Along the right side of a drive tray, this piece holds two light pipes and two steel spacers between the drive and a 0.76 mm steel side wall 4.9 mm from it, which is dimpled 1 mm inward (6 mm across at the tip, 8 mm at the root) to meet each spacer. With the tray lying floor up, and measured from its floor's front edge and its mid-height, the spacers (5 mm thick, 3.9 mm long, with a 5.6 x 0.6 mm head toward the wall) sit 42.9 and 144.5 mm back, 6.6 mm up; the 2 mm square pipes run 10.5 mm up and down, swing in between 157 and 171 mm to 3.2 mm, end at 179 mm, and have 1 mm cross pegs at 70 and 153 mm. The wall offers countersunk 3.3 mm holes at 74, 99 and 124 mm, at mid-height; the room is 12.9 mm up and down, the air may warm the piece by 30 °C, and 500,000 are needed a year.

A web of 1.4 mm PC-ABS lies beside the drive, and ribs 3 mm high on it form a channel for each pipe, 0.2 mm wider than the pipe. The steel wall closes the channels, so no clips are needed. The rear pegs sit in round holes and locate the pipes; the front ones float in slots, so that the pipes can grow.

Bosses 8 mm across surround the spacers. The grip is 0.04 mm at the drive's face, and the socket's draft brings it to nothing 1.9 mm in, so it is mostly the web that holds them until the wall traps their heads. The bosses end where the spacers' heads begin, so the drive screws clamp steel only.

Three cored bosses end in pegs that are heat-staked flush into the wall's countersinks. The program draws them staked; the mould must make them 3 mm thick and 1.16 mm long, which is just enough to fill hole and countersink. The stakes span only 50 mm. Each end then reaches about 55 mm beyond them and grows by some 0.1 mm more than the steel at 30 °C.

The mould is a straight pull. Three small windows pierce the web near the front.

CAD program (FreeCAD, mm):

```python
"""Pipe holder. Lines the right rail; x = 0 is the face beside the drive"""

import math

import FreeCAD as App
import Part
from FreeCAD import Vector

WIDTH, HEIGHT = 109, 27.5
MID = HEIGHT / 2  # the tray's mid-height, which is z = 0 here
DRAFT = 0.6
PLAY = 0.2
SHEET = 0.76
RAIL_X = WIDTH / 2 - SHEET
FLOOR_END = 173
DRIVE_END, DRIVE_PITCH = 28.5, 101.6
DRIVE_YS, DRIVE_Z = (FLOOR_END - DRIVE_END, FLOOR_END - DRIVE_END - DRIVE_PITCH), HEIGHT - SHEET - 6.35
DIMPLE_H = 1
SPACER_D = 5
SPACER_L = 3.9
SPACER_HEAD_H = 0.6
SPACER_GRIP = 0.04
SPACER_BOSS = 8
SEAT_X = RAIL_X - DIMPLE_H - SPACER_L  # the spacers' inner ends, from the tray's middle; x = 0 here
WALL = 1.2
PIPE = 2
PIPE_Z = 10.5
PIPE_END = 179
PIPE_END_Z = 3.2
PIPE_BEND = (157, 171)
PIPE_R = 16
PIPE_PEG_D = 1
PIPE_PEG_YS = (70, 153)
PIPE_GATE_Y, PIPE_GATE_ROOM = 90, 4
HOLDER_START, HOLDER_HALF, WEB, HOLDER_RIB = 18.2, 12.7, 1.4, 3
HOLDER_WINDOWS, HOLDER_WINDOW_Z, HOLDER_WINDOW_H = [(48.5, 16), (60, 2), (64.7, 2)], -3, 9
STAKE_D, STAKE_HOLE, STAKE_HEAD, STAKE_BOSS, STAKE_YS = 3, 3.3, 4.4, 4.8, (74, 99, 124)  # close together, so that the holder's ends are free to grow
SPACERS = [(y, DRIVE_Z - MID) for y in DRIVE_YS]


def pipe_band(x, low, high, inset=0):
    """A band along the upper light pipe, in y and z, which swings in to the backplane's lamp."""
    slope = math.atan2(PIPE_Z - PIPE_END_Z, PIPE_BEND[1] - PIPE_BEND[0])
    reach = PIPE_R * math.tan(slope / 2)  # from a bend's corner to the ends of its arc
    cos, sin = math.cos(slope), math.sin(slope)
    mid_cos, mid_sin = math.cos(slope / 2), math.sin(slope / 2)

    def edge(d):
        return [
            Vector(x, HOLDER_START + inset, PIPE_Z + d),
            Vector(x, PIPE_BEND[0] - reach, PIPE_Z + d),
            Vector(x, PIPE_BEND[0] - reach + (PIPE_R + d) * mid_sin, PIPE_Z - PIPE_R + (PIPE_R + d) * mid_cos),
            Vector(x, PIPE_BEND[0] + reach * cos + d * sin, PIPE_Z - reach * sin + d * cos),
            Vector(x, PIPE_BEND[1] - reach * cos + d * sin, PIPE_END_Z + reach * sin + d * cos),
            Vector(x, PIPE_BEND[1] + reach - (PIPE_R - d) * mid_sin, PIPE_END_Z + PIPE_R - (PIPE_R - d) * mid_cos),
            Vector(x, PIPE_BEND[1] + reach, PIPE_END_Z + d),
            Vector(x, PIPE_END - inset, PIPE_END_Z + d),
        ]

    def curves(p):
        return [
            Part.LineSegment(p[0], p[1]),
            Part.Arc(p[1], p[2], p[3]),
            Part.LineSegment(p[3], p[4]),
            Part.Arc(p[4], p[5], p[6]),
            Part.LineSegment(p[6], p[7]),
        ]

    a, b = edge(low), edge(high)[::-1]
    outline = curves(a) + [Part.LineSegment(a[-1], b[0])] + curves(b) + [Part.LineSegment(b[-1], a[0])]
    return Part.Wire([c.toShape() for c in outline])


def channel_wall(low, high):
    """A wall along the upper light pipe, between two distances from its middle, with 1 degree of draft."""
    inset = HOLDER_RIB * math.tan(math.radians(1))
    foot = pipe_band(WEB, low, high)
    top = pipe_band(WEB + HOLDER_RIB, low + inset, high - inset, inset)
    return Part.makeLoft([foot, top], True, True)


def cone(x, y, z, radius, length, taper):
    """A round boss or socket along x, which narrows by the taper."""
    end = radius - length * math.tan(math.radians(taper))
    return Part.makeCone(radius, end, length, Vector(x, y, z), Vector(1, 0, 0))


def gap(y, z, length, height, depth):
    """A rectangular gap which stands on the web and widens by 1 degree."""
    a, b = length / 2, height / 2
    flare = depth * math.tan(math.radians(1))
    wedge = Part.makeWedge(-a, 0, -b, -b - flare, -a - flare, a, depth, b, b + flare, a + flare)
    wedge.Placement = App.Placement(Vector(WEB, y, z), App.Rotation(Vector(0, 0, 1), -90))
    return wedge


def edges_along_x(shape):
    """The edges that run through the thickness of a plate."""
    return [e for e in shape.Edges if abs(e.Vertexes[0].X - e.Vertexes[-1].X) > 0.1]


thick, sink = RAIL_X - SEAT_X, (STAKE_HEAD - STAKE_HOLE) / 2

outline = Part.makePolygon([
    Vector(0, HOLDER_START, -HOLDER_HALF),
    Vector(0, FLOOR_END, -HOLDER_HALF),
    Vector(0, PIPE_END, -PIPE_END_Z - 3),
    Vector(0, PIPE_END, PIPE_END_Z + 3),
    Vector(0, FLOOR_END, HOLDER_HALF),
    Vector(0, HOLDER_START, HOLDER_HALF),
    Vector(0, HOLDER_START, -HOLDER_HALF),
])
holder = Part.Face(outline).extrude(Vector(WEB, 0, 0))
for y, radius in [(PIPE_END, 1), (FLOOR_END, 2)]:
    corners = [e for e in edges_along_x(holder) if abs(e.CenterOfMass.y - y) < 0.1]
    holder = holder.makeFillet(radius, corners)
for y, length in HOLDER_WINDOWS:
    window = Part.makeBox(
        WEB, length, HOLDER_WINDOW_H, Vector(0, y - length / 2, HOLDER_WINDOW_Z - HOLDER_WINDOW_H / 2)
    )
    holder = holder.cut(window.makeFillet(0.6, edges_along_x(window)))

# Walls of the two channels; the outer ones have a gap for the vestige of the pipe's gate
channel, side = (PIPE + PLAY) / 2, HOLDER_HALF - PIPE_Z
gate_gap = gap(PIPE_GATE_Y, HOLDER_HALF, PIPE_GATE_ROOM, 2 * PIPE, HOLDER_RIB)
inner_wall = channel_wall(-side, -channel)
outer_wall = channel_wall(channel, side).cut(gate_gap)
for wall in (inner_wall, outer_wall):
    holder = holder.fuse(wall.mirror(Vector(0, 0, 0), Vector(0, 0, 1)))
for y, z in SPACERS:
    inner_wall = inner_wall.cut(gap(y, z, SPACER_BOSS + 2 * WALL, SPACER_BOSS, HOLDER_RIB))
holder = holder.fuse(inner_wall).fuse(outer_wall)

# Bosses for the drive's spacers, open toward the pipe
boss_h = SPACER_L - SPACER_HEAD_H - WEB
for y, z in SPACERS:
    opening = gap(y, PIPE_Z - side + SPACER_BOSS / 2, 2 * SPACER_BOSS, SPACER_BOSS, boss_h)
    holder = holder.fuse(cone(WEB, y, z, SPACER_BOSS / 2, boss_h, 1).cut(opening))
for y, z in SPACERS:
    holder = holder.cut(cone(0, y, z, (SPACER_D - SPACER_GRIP) / 2, SPACER_L, -DRAFT))

# The pipes' rear pegs locate them, and the front ones float in slots
peg_r = (PIPE_PEG_D + PLAY) / 2
for z in (-PIPE_Z, PIPE_Z):
    holder = holder.cut(Part.makeCylinder(peg_r, WEB, Vector(0, PIPE_PEG_YS[1], z), Vector(1, 0, 0)))
reach = (PIPE_PEG_D + 1) / 2 - peg_r  # from a slot's middle to the centres of its ends
start, end = PIPE_PEG_YS[0] - reach, PIPE_PEG_YS[0] + reach
for z in (-PIPE_Z, PIPE_Z):
    slot = [
        Part.LineSegment(Vector(0, start, z - peg_r), Vector(0, end, z - peg_r)),
        Part.Arc(Vector(0, end, z - peg_r), Vector(0, end + peg_r, z), Vector(0, end, z + peg_r)),
        Part.LineSegment(Vector(0, end, z + peg_r), Vector(0, start, z + peg_r)),
        Part.Arc(Vector(0, start, z + peg_r), Vector(0, start - peg_r, z), Vector(0, start, z - peg_r)),
    ]
    holder = holder.cut(Part.Face(Part.Wire([c.toShape() for c in slot])).extrude(Vector(WEB, 0, 0)))

# Cored bosses with pegs, drawn as melted flush into the rail's countersinks; as moulded, the pegs are 3 mm thick and 1.16 mm long
stake = Part.Face(Part.makePolygon([
    Vector(0, 0, 0),
    Vector(thick + SHEET, 0, 0),
    Vector(thick + SHEET, STAKE_HEAD / 2, 0),
    Vector(thick + SHEET - sink, STAKE_HOLE / 2, 0),
    Vector(thick, STAKE_HOLE / 2, 0),
    Vector(thick, STAKE_BOSS / 2, 0),
    Vector(0, STAKE_BOSS / 2 + 0.1, 0),
    Vector(0, 0, 0),
])).revolve(Vector(0, 0, 0), Vector(1, 0, 0), 360)
core = Part.makeCone(STAKE_D / 2 - 0.2, STAKE_D / 2 - 0.3, thick - WALL, Vector(0, 0, 0), Vector(1, 0, 0))
for y in STAKE_YS:
    holder = holder.fuse(stake.translated(Vector(0, y, 0))).cut(core.translated(Vector(0, y, 0)))

result = holder.removeSplitter()
Part.show(result)
```
